Design the top plate of a wafer stage. It holds a 200 mm wafer by vacuum, or a plate of up to 250 mm. We make 30 a year, for clean rooms.

Datum: the centre of its underside. A carrier below brings vacuum to radii 51 and 101.5, at six points each, every 60 degrees from 0. With only a wafer on, any open outer zone may leak no more than 5 L/min.

Three M4 screws go down through the plate into pivot studs at radius 100, at 30, 150 and 270 degrees. Four M4 screws come up from the carrier at radius 109 on the diagonals, and two 4 mm dowels locate it at x ±36. Lift pins pass at radius 20, at 90, 210 and 330 degrees, and need 4.5 mm holes. Customers' fixtures use four M4 threads at radius 90 on the diagonals.

A fixed cover surrounds the plate with an opening of 254 mm. The plate tilts 2 degrees and bears 8 kg, even on its rim. Keep it under 12 mm thick.

The wafer needs a flat, hard face, so the plate is milled from 6061-T6, ground and hard anodised. It is 250 mm across, which leaves 2 mm to the cover, and 10 mm thick.

Vacuum grooves, 1.5 mm wide and 0.5 deep, form two zones. The inner zone has rings at radii 13 and 51 and six spokes whose grooves end at 97.75 mm. A 200 mm wafer therefore covers the last 2.25 mm as a sealing land.

The outer zone has a ring at 101.5 and short spokes to 122, for larger plates. Its six holes take inserts with 0.25 mm orifices, which pass about 3 L/min in all when they lie open. The outer ring is broken at each stud screw, so the counterbores there do not leak into it.

Those counterbores are 4.5 mm deep and put the 4 mm screw heads 0.5 mm below the face. The upper rim has a 0.8 mm chamfer.

The model, in CadQuery:

```python
"""Platform."""

from math import cos, radians, sin
import cadquery as cq

LEG_ANGLES = (270, 30, 150)
PIVOT_R = 100
JET_D = 3
PLATFORM_D, PLATFORM_T, PLATFORM_EDGE = 250, 10, 0.8
VACUUM_RINGS, SPOKE_END, VACUUM_GROOVE_W, VACUUM_GROOVE_H, RING_BREAK = (13, 51, 101.5), 122, 1.5, 0.5, 5
INNER_SPOKE_END = 97  # a land under the rim of a 200 mm wafer parts the spokes into two zones
VACUUM_JET_DEPTH = 8
LIFT_PIN_R, LIFT_PIN_D, DIAGONAL_RS = 20, 4.5, (90, 109)
PLATFORM_DOWEL = 36
CLEARANCE = {3: 3.4, 4: 4.5, 5: 5.5, 6: 6.6}
DOWEL_D = 4


def turned(point, angle):
    x, y = point
    return x * cos(radians(angle)) - y * sin(radians(angle)), x * sin(radians(angle)) + y * cos(radians(angle))


def circle_of(radius, count, start=0):
    return [turned((radius, 0), start + k * 360 / count) for k in range(count)]


PIVOTS = [turned((PIVOT_R, 0), angle) for angle in LEG_ANGLES]
LIFT_PINS = circle_of(LIFT_PIN_R, 3, 90)
PLATFORM_DOWELS = [(-PLATFORM_DOWEL, 0), (PLATFORM_DOWEL, 0)]
SPOKES = ((VACUUM_RINGS[0], INNER_SPOKE_END), (VACUUM_RINGS[2], SPOKE_END))

platform = cq.Workplane("XY").circle(PLATFORM_D / 2).extrude(PLATFORM_T).faces(">Z").edges().chamfer(PLATFORM_EDGE)

# an inner zone for a 200 mm wafer, and an outer one for plates up to 250
top = cq.Workplane("XY", origin=(0, 0, PLATFORM_T))
half_w = VACUUM_GROOVE_W / 2
for radius in VACUUM_RINGS[1::-1]:
    platform = platform.cut(top.circle(radius + half_w).circle(radius - half_w).extrude(-VACUUM_GROOVE_H))

ring = VACUUM_RINGS[2]
for angle in LEG_ANGLES:
    start, middle, end = angle + RING_BREAK, angle + 60, angle + 120 - RING_BREAK
    arc = (
        top.moveTo(*turned((ring + half_w, 0), start))
        .threePointArc(turned((ring + half_w, 0), middle), turned((ring + half_w, 0), end))
        .threePointArc(turned((ring, half_w), end), turned((ring - half_w, 0), end))
        .threePointArc(turned((ring - half_w, 0), middle), turned((ring - half_w, 0), start))
        .threePointArc(turned((ring, -half_w), start), turned((ring + half_w, 0), start))
        .close()
        .extrude(-VACUUM_GROOVE_H)
    )
    platform = platform.cut(arc)

# each spoke starts square inside its ring and ends round
for start, end in SPOKES:
    spoke = (
        top.moveTo(start, -half_w)
        .lineTo(end, -half_w)
        .threePointArc((end + half_w, 0), (end, half_w))
        .lineTo(start, half_w)
        .close()
        .extrude(-VACUUM_GROOVE_H)
    )
    for angle in range(0, 360, 60):
        platform = platform.cut(spoke.rotate((0, 0, 0), (0, 0, 1), angle))

platform = (
    platform.copyWorkplane(top)
    # stud screws
    .pushPoints(PIVOTS)
    .cboreHole(CLEARANCE[4], 9, 4.5)
    # inner vacuum holes
    .pushPoints(circle_of(VACUUM_RINGS[1], 6))
    .hole(3)
    # outer vacuum holes
    .pushPoints(circle_of(VACUUM_RINGS[2], 6))
    .cboreHole(2, JET_D, VACUUM_JET_DEPTH)
    # lift pins
    .pushPoints(LIFT_PINS)
    .hole(LIFT_PIN_D)
    # diagonal holes, tapped M4
    .pushPoints([p for r in DIAGONAL_RS for p in circle_of(r, 4, 45)])
    .hole(4)
    # dowels, reamed from below
    .copyWorkplane(cq.Workplane("XY").workplane(invert=True))
    .pushPoints(PLATFORM_DOWELS)
    .cboreHole(DOWEL_D - 0.2, DOWEL_D, 4, 5)
)

result = platform
```
